Please design the shaft of a small outrunner motor that drives a 381 mm propeller directly. Heights are from the motor's mounting face, upward.

Two 624 ball bearings, bore 4 mm, sit at -1.5 to 3.5 and at 16 to 21. The rotor's bell is pressed on from 21 to 36.5, with a bore of 3.98 mm, and an M3 set screw in it points at the shaft at height 33. Below the lower bearing there is free room down to -6.

The propeller pulls the shaft upward with 25 N, and the lower bearing's inner ring has to stop it. When the aircraft pitches quickly, the propeller bends the shaft with up to 0.6 N m just above the upper bearing. Driving torque goes from magnets to blades through the bell, not through the shaft. It turns at up to 7,000 rpm in damp, dusty air. 120 a year.

Bearings and bell make this a 4 mm shaft, so I check that 4 mm is enough: 0.6 N m on 6.28 mm3 is 96 MPa, little for hardened steel. I use stainless 420, which resists the damp and still hardens to 50 HRC. It is turned, hardened and then ground, because both the bearings and the press fit depend on the diameter.

It is 40 mm long, from -3.5 to 36.5, flush with the bell. A groove of 3.2 mm diameter, 0.7 wide, takes a DIN 6799 clip directly under the lower bearing. The clip bears on the inner ring and carries the 25 N. Beyond the groove 1.3 mm of shaft remains to back the clip.

From 30.5 to the top the shaft has a flat 0.4 mm deep. The set screw bears on it, so it backs up the press fit against turning and raises no burr on the round. Both ends are chamfered 0.3 mm to enter the bearings.

The model, in CadQuery:

```python
"""Motor shaft."""

import cadquery as cq

BASE_PILOT_H = 1.5
BELL_TOP = 29.5
BELL_BOSS_TOP = 36.5
SHAFT_D = 4
SHAFT_FOOT = -3.5
SHAFT_FLAT = 1.6
CLIP_GROOVE = 3.2
CLIP_T = 0.6

CLIP_Z = -BASE_PILOT_H - CLIP_T

shaft = (
    cq.Workplane("XY", origin=(0, 0, SHAFT_FOOT))
    .circle(SHAFT_D / 2)
    .extrude(BELL_BOSS_TOP - SHAFT_FOOT)
    .faces("<Z or >Z")
    .edges()
    .chamfer(0.3)
)

# groove for a DIN 6799 clip
groove = (
    cq.Workplane("XY", origin=(0, 0, CLIP_Z - 0.1))
    .circle(SHAFT_D)
    .circle(CLIP_GROOVE / 2)
    .extrude(CLIP_T + 0.1)
)

flat = cq.Workplane("XY", origin=(SHAFT_FLAT, 0, BELL_TOP + 1)).box(
    SHAFT_D, SHAFT_D, BELL_BOSS_TOP, centered=(False, True, False)
)

result = shaft.cut(groove).cut(flat)
```
